A tilting deck hangs on two hinge pins, and this piece joins each pin to the deck's side beam. Four are needed a year.

Take the pin's axis as datum, with x forward. The beam is 60 mm high and ends 35 mm behind the axis. The plate lies on its outer face, where two slots at 15 mm above and below the axis take M6 nuts at any x but one: 41 to 55 mm behind the axis, the upper slot is bored out for a sunk M8 screw head. The pin is 25 mm, with a seat of 25.04 mm that is pressed into this piece and must not turn in it. It runs in a bush whose middle lies 16.2 mm inboard of the plate's inner face.

The worst load is 1.5 kN on that bush, mostly fore and aft, with the tilt actuator at full thrust. The deck swings slowly through 20°, outdoors in rain.

The load sits beside the plate, so it bends the plate sideways, and that sets the thickness. I use 12 mm 6061-T6. From the bush's middle to the plate's middle is 22.2 mm, so the moment is 1,500 × 22.2 = 33 N·m. Across the pin hole, 31 mm of width remains, with a modulus of 31 × 12² / 6 = 744 mm³, which gives 45 MPa. A 6 mm plate would see about 155 MPa there.

The outline is cut by laser: 56 mm high, just inside the beam's height, with a 28 mm radius round the pin. The laser does not make a press seat, so the 25 mm hole is drilled and reamed in a jig.

Four M6 screws use both slots, at 68 and 138 mm behind the axis. That spacing resists the moment of the pin's upright load, which acts 103 mm ahead of the screws' middle; the actuator holds the deck against turning about the pin. The piece is tumbled to take off its sharp edges.

The part in FreeCAD (millimetres):

```python
"""Hinge plate, lying flat: x is forward, y is up on the deck, and z runs along the pin."""

import math
import FreeCAD as App
import Part
from FreeCAD import Vector

UP = Vector(0, 0, 1)
BOTH = (-1, 1)
CLEAR = {3: 3.4, 4: 4.5, 5: 5.5, 6: 6.6, 8: 9, 10: 11}  # ISO 273 medium
LEAD_IN = 0.5
HALF = 15
HINGE_D = 25
HINGE_PLATE_T = 12
HINGE_SCREWS = (-68, -138)


def holes(piece, points, way, d, depth, kind="drill"):
    """Holes whose mouths look along way. kind: drill or ream."""
    for p in points:
        piece = piece.cut(Part.makeCylinder(d / 2, depth, Vector(*p), -way))
        if kind == "ream":
            piece = piece.cut(Part.makeCone(d / 2 + LEAD_IN, d / 2, LEAD_IN, Vector(*p), -way))
    return piece


end = HINGE_SCREWS[1] - 18
r = 8
k = r * (1 - math.sqrt(0.5))
side = Part.Wire([
    Part.makeLine(Vector(end + r, -28, 0), Vector(0, -28, 0)),
    Part.Arc(Vector(0, -28, 0), Vector(28, 0, 0), Vector(0, 28, 0)).toShape(),
    Part.makeLine(Vector(0, 28, 0), Vector(end + r, 28, 0)),
    Part.Arc(Vector(end + r, 28, 0), Vector(end + k, 28 - k, 0), Vector(end, 28 - r, 0)).toShape(),
    Part.makeLine(Vector(end, 28 - r, 0), Vector(end, -28 + r, 0)),
    Part.Arc(Vector(end, -28 + r, 0), Vector(end + k, -28 + k, 0), Vector(end + r, -28, 0)).toShape(),
])
piece = Part.Face(side).extrude(UP * HINGE_PLATE_T)
piece = holes(piece, [(0, 0, HINGE_PLATE_T)], UP, HINGE_D, HINGE_PLATE_T, "ream")
piece = holes(piece, [(x, s * HALF, HINGE_PLATE_T) for x in HINGE_SCREWS for s in BOTH], UP, CLEAR[6], HINGE_PLATE_T)

result = piece
Part.show(result)
```
